- Needed: the sole of a suction pool cleaner, 100,000 a year. It slides on tile, plaster or liner and leads dirty water from the floor to a central inlet.
- Datum: floor at z 0, inlet axis at the centre.
- Hard cover above: inlet 66 mm across; flat underside at z 9.5; neck 118 mm in diameter from there up; a ledge with its underside at z 14, out to radius 68 mm.
- Four hard spacers, 5.4 mm in diameter, come down from the cover to z 6.7 at x ±25, y ±43. Screw heads with 7.5 mm flanges bear on them and also have to hold this piece. The heads mustn't touch the pool.
- A soft disc with a 119.6 mm hole must be stretched over the foot by hand, by no more than 30%.
- About 40 L/min arrives over the floor, with sand and leaves.
- Pressed down with up to 70 N while it is jerked along five times a second, in chlorinated water.

The sole must wear slowly, spare a vinyl liner and grip a little, so it is TPU. At 150 mm across it stretches the disc's hole by 25%.

Six channels, 33 mm wide and 8 mm high, run in from the edge to the inlet. Their 1,580 mm² pass 40 L/min at about 0.4 m/s. The height is a compromise: taller channels would take larger lumps but cut into the slab, which is 1.5 mm thick above them. Between the channels, more than half of the outer wear ring still meets the floor. Two 7 mm studs and the four screw bosses help to carry the load.

The screw flanges overlap the pad by 0.9 mm round each spacer. The pad's seat is at z 6.4 and the heads stop at z 6.7, so it is squeezed by 0.3 mm and can't rattle. Each head sits in a 10 mm well, grooved for a plug.

It is injection moulded and parts at its widest line; the soft grooves strip off the core.

The model, in CadQuery:

```python
"""Foot pad."""

import cadquery as cq

locating_play = 0.15
lead_in = 0.5
boss_at = (25, 43)
neck_r = 59
cover_z = 9.5
mouth_r = 33
spacer_d = 5.4
pad_r, pad_h, pad_parting, pad_seat_z = 75, 14, 6.5, 6.4
pad_section = [(mouth_r, pad_parting), (mouth_r + 0.2, cover_z), (neck_r + 0.2, cover_z), (neck_r + 0.4, pad_h), (pad_r - 1, pad_h), (pad_r, pad_parting),
               (pad_r - 1.5, 0), (68.5, 0), (68, 10.5), (63.5, 10.5), (63, pad_parting)]
channels, channel_w, channel_h = 6, 33, 8  # for the 40 L/min that arrive over the floor
treads, tread_at, tread_d = 2, 50, 7
plug_d = 10
plug_z = 0.6
plug_boss_d = 16
plug_bead = 0.3
plug_bead_z = 1.8
foot_screws = [(sx * boss_at[0], sy * boss_at[1]) for sx in (1, -1) for sy in (1, -1)]


def turned(corners):
    """A section (radius, z) turned about Z."""
    return cq.Workplane("XZ").polyline(corners).close().revolve(360, (0, 0, 0), (0, 1, 0))


def round_rims(body, radii, fillet_r):
    """Fillet the circular edges that have the given radii."""
    rims = body.edges("%CIRCLE").filter(lambda e: any(abs(e.radius() - r) < 1e-3 for r in radii))
    return rims.fillet(fillet_r)


def stud(d):
    """A tapered stud from the ground into the pad, rounded at the foot."""
    top = pad_parting + 0.5
    return turned([(0, 0), (d / 2 - 0.5, 0), (d / 2, top), (0, top)]).edges("<Z").fillet(1)


def pad_channel():
    """The way from the floor to the mouth: through the wear ring, and between the screw bosses."""
    return (
        cq.Workplane("YZ", origin=(mouth_r - 6, 0, 0))
        .polyline([(-channel_w / 2 - 0.4, -1), (channel_w / 2 + 0.4, -1), (channel_w / 2, channel_h), (-channel_w / 2, channel_h)])
        .close()
        .extrude(pad_r + 1 - (mouth_r - 6))
        .edges("|X and >Z")
        .fillet(1.4)
    )


def make_foot_pad():
    pad = turned(pad_section)
    pad = round_rims(pad, [pad_r - 1], 5)
    pad = round_rims(pad, [pad_r - 1.5], 2)
    pad = round_rims(pad, [68.5, 68, 63.5], 1)

    channel = pad_channel()
    for k in range(channels):
        pad = pad.cut(channel.rotate((0, 0, 0), (0, 0, 1), (k + 0.5) * 360 / channels))

    # traction studs and the screw bosses
    tread = stud(tread_d).val()
    boss = stud(plug_boss_d).val()
    pad = pad.union(cq.Workplane("XY").polarArray(tread_at, 0, 360, treads).eachpoint(lambda loc: tread.moved(loc)))
    pad = pad.union(cq.Workplane("XY").pushPoints(foot_screws).eachpoint(lambda loc: boss.moved(loc)))

    r, z, way = plug_d / 2, plug_z + plug_bead_z, spacer_d / 2 + locating_play
    groove = [(r, z - 0.6), (r + plug_bead, z), (r, z + 1.2)]
    bore = turned([(0, 0), (r + lead_in, 0), (r + 0.05, lead_in), *groove, (r - 0.05, pad_seat_z), (way, pad_seat_z), (way - 0.05, pad_h), (0, pad_h)]).val()
    return pad.cut(cq.Workplane("XY").pushPoints(foot_screws).eachpoint(lambda loc: bore.moved(loc)))


result = make_foot_pad()
```
